A rotary switch on a hand-held viewer is worked by a plastic knob, 12.6 mm in diameter and 8.5 mm long. We need the core that joins the knob to the switch shaft.

The shaft is 3.2 mm in diameter. From its free end a flat runs back 6.6 mm, 1.1 mm from the shaft's axis. The knob's front face lies 2 mm beyond the shaft's end and its rear face 6.5 mm behind that end.

Gloved fingers turn it against the switch's end stops with up to 0.1 N·m, and may also pull on it. The knob must come off for repair without damage to the switch. It is used outdoors in rain, and 2,000 are needed a year.

A thread cut in the plastic knob would strip when a small screw is tightened and undone, so the core carries the thread. It is turned from brass C360, which cuts cleanly and does not rust, and the knob is moulded over it.

The hub is 8.5 mm in diameter and 6.5 mm long, from the shaft's end to the knob's rear face, so it covers nearly all of the flat. The bore is 3.25 mm, a close turned fit.

An M2 set screw, 2.5 mm from the front end, bears on the flat. The wall gives it 2.6 mm of thread, 1.3 times its diameter. Undoing it frees the knob.

A groove 1.2 mm wide and 0.5 mm deep fills with plastic and holds against pulling. The outside is knurled in the lathe to hold against turning, though it is drawn plain.

The model, in FreeCAD:

```python
"""Knob hub."""

import FreeCAD as App
import Part
from FreeCAD import Vector

FIT = 0.05
SHAFT_D = 3.2
SHAFT_X = -40
KNOB_X = -42
KNOB_L = 8.5
KNOB_SCREW_X = -37.5
KNOB_HUB_D = 8.5
KNOB_GROOVE_X = -35.8
KNOB_GROOVE_W = 1.2


def side_hole(z, d=2):
    """A hole for a set screw, from the axis toward +y."""
    return Part.makeCylinder(d / 2, KNOB_HUB_D, Vector(0, 0, z), Vector(0, 1, 0))


def knob_hub_turning(bore):
    end = KNOB_X + KNOB_L
    groove_base = Vector(0, 0, KNOB_GROOVE_X - SHAFT_X)
    groove = Part.makeCylinder(KNOB_HUB_D, KNOB_GROOVE_W, groove_base).cut(
        Part.makeCylinder((KNOB_HUB_D - 1) / 2, KNOB_GROOVE_W, groove_base)
    )
    hub = Part.makeCylinder(KNOB_HUB_D / 2, end - SHAFT_X)
    return hub.cut(Part.makeCylinder(bore / 2, end - SHAFT_X)).cut(groove)


result = knob_hub_turning(SHAFT_D + FIT).cut(side_hole(KNOB_SCREW_X - SHAFT_X))
Part.show(result)
```
